Each end of a pipetting robot's cross beam hangs from a linear carriage, and this part joins the two. The same part should fit left and right, so we need 300 a year.

Take the centre of the carriage's top face as datum. The carriage is 32 mm wide and has four M3 threads on a 25 mm square. The beam's top is level with that face; it ends 21 mm inboard and has M4 threads 29 and 48 mm inboard, 10 mm either side of centre. The two carriages run on separately mounted rails, so their distance varies a little.

A drive belt runs 5.5 mm outboard, its underside 5 mm above the carriage. A clamp with two holes 13 mm apart, across the belt, must hold it down here. A fixed web stands 19 mm outboard.

With tips pressed on at an outer column, one end takes 300 × 478 / 592 = 242 N upward. That acts 97.5 mm in front of the beam's centre and adds 24 N m of twist. The belt pulls with up to 102 N.

Carriage and beam lie at one level, so a flat plate joins them without a step. I laser-cut it from 5 mm aluminium 6061-T6, drill it and anodise it. The thickness is set by the belt: its underside runs 5 mm above the carriage, so it lies on the plate without being bent up or down. The clamp's two M3 threads are in the plate itself.

The plate is 73 x 40 mm. It covers both screw patterns and stops 2 mm short of the web. Its holes are symmetrical front to back, so turned round it fits the other side.

The beam's M4 screws pass through 5 mm holes. That play takes up the varying distance between the rails and lets the beam be set square before tightening.

Twist loads it hardest, in the neck between beam and carriage: 3 × 24,000 / (40 × 5²) = 72 MPa of shear, against roughly 160 MPa at which this alloy yields in shear. How far it gives under that load is still to be tested.

The model, in CadQuery:

```python
"""Beam shoe."""

import cadquery as cq

CLEAR = {2.5: 2.9, 3: 3.4, 4: 4.5, 5: 5.5, 8: 9}


def grid(xs, ys):
    return [(x, y) for x in xs for y in ys]


def pair(half, middle=0):
    return middle - half, middle + half


SIDE = 325
SHEET = 2
INNER = SIDE - SHEET
MINI_HOLES = 12.5
BELT_OFF = 13.5
CLAMP_HOLE = 6.5
WEB = (5, 8)
Y_RAIL_IN = 27
Y_RAIL_X = INNER - Y_RAIL_IN
SHOE, SHOE_T, SHOE_HOLES = ((-56, 17), pair(20)), 5, grid((-48, -29), pair(10))
Y_BELT_X = INNER - WEB[1] - BELT_OFF


def panel(xs, ys, thick, radius):
    return (
        cq.Workplane("XY")
        .center(sum(xs) / 2, sum(ys) / 2)
        .rect(xs[1] - xs[0], ys[1] - ys[0])
        .extrude(thick)
        .edges("|Z")
        .fillet(radius)
    )


def square(half, x=0, y=0):
    return grid(pair(half, x), pair(half, y))


shoe = (
    panel(*SHOE, SHOE_T, 3)
    .faces(">Z")
    .workplane(origin=(0, 0, SHOE_T))
    .pushPoints(SHOE_HOLES)
    .hole(5)
    .pushPoints(square(MINI_HOLES))
    .hole(CLEAR[3])
    .pushPoints(grid(pair(CLAMP_HOLE, Y_BELT_X - Y_RAIL_X), [0]))
    .hole(3)
)

result = shoe
```
